A shallow box along the roof of a parafoil cargo aircraft holds cables and steering lines. It needs a top that closes it, stiffens its side rails and carries the packed canopy.

Datum: the middle of the cover's top face, x forward.

- Side rails: outer faces at y = ±278, top edges 3 mm down.
- End bulkheads: inner faces at x = ±825, top edges 2 mm up.
- Riser lugs lie outside the cover's sides: M8 bolts at x = ±745 and ±797, 18 mm down. Brackets behind the rails take their pull.
- Guide lugs, likewise: M5 bolts at x = 0, 11 and 24 mm down.
- Two steering lines leave through fairleads with M16 threads at x = 248, y = ±60.
- The pack weighs 20 kg and presses with 750 N at 3.8 g, spread over the top.
- Rain must run off.

Yearly need: 20.

A wide top with two sides that lap the rails is a single folded sheet: 1.5 mm 5052-H32, cut by laser and folded twice. The sheet itself has no seam where rain could enter, but its two ends are open and need sealing.

It is 1,648 mm long, which leaves 1 mm to each bulkhead, and its sides fit the rails' outer faces. The inside bend radius of 1.5 mm ends exactly at the height of the rails' top edges, so the rails lie flat against the sides and don't ride up into the bend.

Left open, the 1 mm gaps at the bulkheads would let rain into the box, as the bulkheads' edges stand 2 mm above the cover and hold the water there. So once the cover is in place, a bead of polyurethane sealant fills each gap, over the cover's full width of 559 mm and down the ends of both sides, where the water runs off. It laps 5 mm onto the sheet.

The lips hang down 33 mm, which leaves 6 mm of sheet beyond the lower guide bolt's hole. Rivets of 4 mm at 47 mm pitch join them to the rails over the length between the riser lugs, except at the guide lugs, so cover and rails act as one box. The bolt rows of the lugs pass through the lips, and clamp lug, cover and rail together. Two 16.3 mm holes take the fairleads.

The model, in CadQuery:

```python
"""Roof cover. Its top face lies at z = 1410, so the brief's datum is the point (0, 0, 1410) here."""

import cadquery as cq

BOTH = (1, -1)
RIVET_HOLE = {4: 4.1, 5: 5.1}
CLEAR = {3: 3.4, 4: 4.5, 5: 5.5, 6: 6.6, 8: 9, 10: 11}
BAY_PITCH = 540
MID_X = BAY_PITCH / 2
END_X = 825
WEB_T = 1.5
ROOF_Z = 1410
ROOF_Y = 278
ROOF_LIP = 33
ROOF_RIVET_Z = 1392
ROOF_RIVETS = [(s * 47 * i, ROOF_RIVET_Z) for s in BOTH for i in range(1, 16)]
LUG_BOLT_X = (745, 797)
GUIDE_BOLT_Z = (1386, 1399)
LINE_Y = 60
PULLEY_ROOT = 44
ROOF_PULLEY_X = MID_X
LINE_HOLE = 16.3
LINE_EXITS = [(ROOF_PULLEY_X - PULLEY_ROOT / 2, s * LINE_Y) for s in BOTH]


def channel(length, width, height, r):
    """A block on the lower edge of the lips, with its two long top edges rounded."""
    return (
        cq.Workplane("XY", origin=(0, 0, ROOF_Z - ROOF_LIP))
        .box(length, width, height, centered=(True, True, False))
        .edges("|X and >Z")
        .fillet(r)
    )


def side_holes(points, d):
    """Holes at (x, z) through both lips."""
    return cq.Workplane("XZ").pushPoints(points).circle(d / 2).extrude(ROOF_Y + 5, both=True)


def make_roof_cover():
    t, x, y = WEB_T, END_X - 1, ROOF_Y + WEB_T  # sealant fills the 1 mm at each end
    cover = channel(2 * x, 2 * y, ROOF_LIP, 2 * t).cut(
        channel(2 * x + 10, 2 * (y - t), ROOF_LIP - t, t)
    )
    cover = (
        cover.cut(side_holes(ROOF_RIVETS, RIVET_HOLE[4]))
        .cut(side_holes([(s * u, ROOF_RIVET_Z) for s in BOTH for u in LUG_BOLT_X], 8.4))
        .cut(side_holes([(0, z) for z in GUIDE_BOLT_Z], CLEAR[5]))
    )
    # steering lines
    lines = (
        cq.Workplane("XY", origin=(0, 0, ROOF_Z))
        .pushPoints(LINE_EXITS)
        .circle(LINE_HOLE / 2)
        .extrude(4, both=True)
    )
    return cover.cut(lines)


result = make_roof_cover()
```
